- Base plate of a control cabinet that carries a robot arm. Above it: about 84 kg, and 112 N m from the stretched arm.
- Datum: cabinet centre, x across, y along, mm.
- Below, welded on: a riser wall, 416 × 682 outside, and six spacer tubes at x ±160, y −285, 32 and 285. M8 bolts pass through them.
- Above, welded on: four 30 mm square posts at (±200, ±285), and a guide strip 40 long at x 209, y 159.
- An electrical plate stands on 8 mm spacers. Its M4 screws at (±135, ±255) reach 4 mm below them.
- Cables rise from a bay 210 wide in the base.
- Round it: a sheet shell, 521 × 777 inside, corner radius 36.5. Foam tape 4.5 thick goes between and should be squeezed by a third.
- 150 a year.

Everything here is welded on or screwed down flat, so I use a laser-cut S235 plate. At 4 mm it gives the electrical plate's M4 screws exactly the thread they can reach.

The arm's moment comes down through posts 400 mm apart, 280 N up or down on each side, and leaves through bolts 320 mm apart, 350 N on each side. The posts stand only 40 mm outside the bolts, so the plate bends over a short lever.

The outline is 515 × 771 mm with 33.5 mm corners. That leaves 3 mm all round, which squeezes the 4.5 mm tape by a third and steadies the shell.

The cable opening is 210 × 662 mm, with 20 mm corner radii. It stays inside the riser, so the gap below is closed. The four threads are tapped in a jig, and the plate is coated after welding.

The model, in build123d:

```python
"""Cabinet floor. x and y run from the cabinet's centre; z is the height above the ground, so the plate lies from 237 to 241."""

import math
from dataclasses import dataclass
from functools import cache
from build123d import *

def corners(x, y):
    return [(-x, -y), (x, -y), (x, y), (-x, y)]


WIDTH = 524
LENGTH = 780
CORNER_R = 38
SKIN = 1.5
CABINET_Z = 237
RISER_Y = 341
BAY = (210, 744)
CABINET_FLOOR_T = 4
CABINET_FLOOR = CABINET_Z + CABINET_FLOOR_T
SHELL_GAP = 3  # a side, between the floor and the welded shell; foam fills it
RISER_BOLTS = [(x, y) for x in (-160, 160) for y in (-285, 32, 285)]
PLATE_SIZE = (290, 530, 8)
PLATE_SCREWS = corners(PLATE_SIZE[0] / 2 - 10, PLATE_SIZE[1] / 2 - 10)
PITCH = {2: 0.4, 2.5: 0.45, 3: 0.5, 4: 0.7, 5: 0.8, 6: 1, 8: 1.25, 10: 1, 16: 1.5, 20: 1.5}  # fine from 10 up, for sockets
CLEAR = {2: 2.4, 2.5: 2.9, 3: 3.4, 4: 4.5, 5: 5.5, 6: 6.6, 8: 9}
DOWN = (0, 0, -1)


@dataclass(frozen=True)
class Drilling:
    """A hole from a face: plain, tapped (d is the thread), reamed, counterbored (diameter, depth) or countersunk (diameter)."""

    at: tuple
    along: tuple
    d: float
    depth: float
    tap: bool = False
    ream: bool = False
    blind: bool = False
    counterbore: tuple = ()
    sink: float = 0

    core_d = property(lambda h: h.d - PITCH[h.d])
    core_depth = property(lambda h: h.depth + 2 * PITCH[h.d])


def drill(holes):
    """Cuts these holes in the part that is being built."""
    tools = []
    for h in holes:
        line = [(0, -0.01), (h.d / 2, -0.01)]
        if h.counterbore:
            line = [(0, -0.01), (h.counterbore[0] / 2, -0.01), (h.counterbore[0] / 2, h.counterbore[1]), (h.d / 2, h.counterbore[1])]
        if h.sink:
            line = [(0, -0.01), (h.sink / 2 + 0.01, -0.01), (h.d / 2, (h.sink - h.d) / 2)]
        depth = h.depth if h.blind else h.depth + 0.01
        line += [(h.d / 2, depth), (h.core_d / 2, depth), (h.core_d / 2, h.core_depth), (0, h.core_depth)] if h.tap and h.blind else [(h.d / 2, depth), (0, depth)]
        tools.append(Plane(h.at, z_dir=h.along) * turned(line))
    add(tools, mode=Mode.SUBTRACT)


def chamfered(points):
    """A profile of (r, z) or (r, z, chamfer), with the chamfers worked in."""
    out = []
    for before, here, after in zip(points[-1:] + points[:-1], points, points[1:] + points[:1]):
        if len(here) == 2:
            out.append(here)
        else:
            out += [tuple(u + (v - u) * here[2] / math.dist(here[:2], other[:2]) for u, v in zip(here[:2], other[:2])) for other in (before, after)]
    return out


def half_section(points):
    """The sketch of a turned piece, from (r, z) or (r, z, chamfer)."""
    with BuildSketch(Plane.XZ, mode=Mode.PRIVATE) as sketch:
        with BuildLine():
            Polyline(*chamfered(points), close=True)
        make_face()
    return sketch.sketch


def turned(points):
    return Solid.revolve(half_section(points).face(), 360, Axis.Z)


def cut_out(points, shape, *sizes):
    with Locations(*points):
        shape(*sizes, mode=Mode.SUBTRACT)


CABINET_FLOOR_HOLES = [Drilling((x, y, CABINET_FLOOR), DOWN, 4, CABINET_FLOOR_T, tap=True) for x, y in PLATE_SCREWS]


@cache
def make_cabinet_floor():
    inset = SKIN + SHELL_GAP
    with BuildPart() as floor:
        with BuildSketch(Plane.XY.offset(CABINET_Z)):
            RectangleRounded(WIDTH - 2 * inset, LENGTH - 2 * inset, CORNER_R - inset)
            cut_out(RISER_BOLTS, Circle, CLEAR[8] / 2)
            cut_out([(0, 0)], RectangleRounded, BAY[0], 2 * RISER_Y - 20, 20)
        extrude(amount=CABINET_FLOOR_T)
        drill(CABINET_FLOOR_HOLES)
    return floor.part


result = make_cabinet_floor()
```
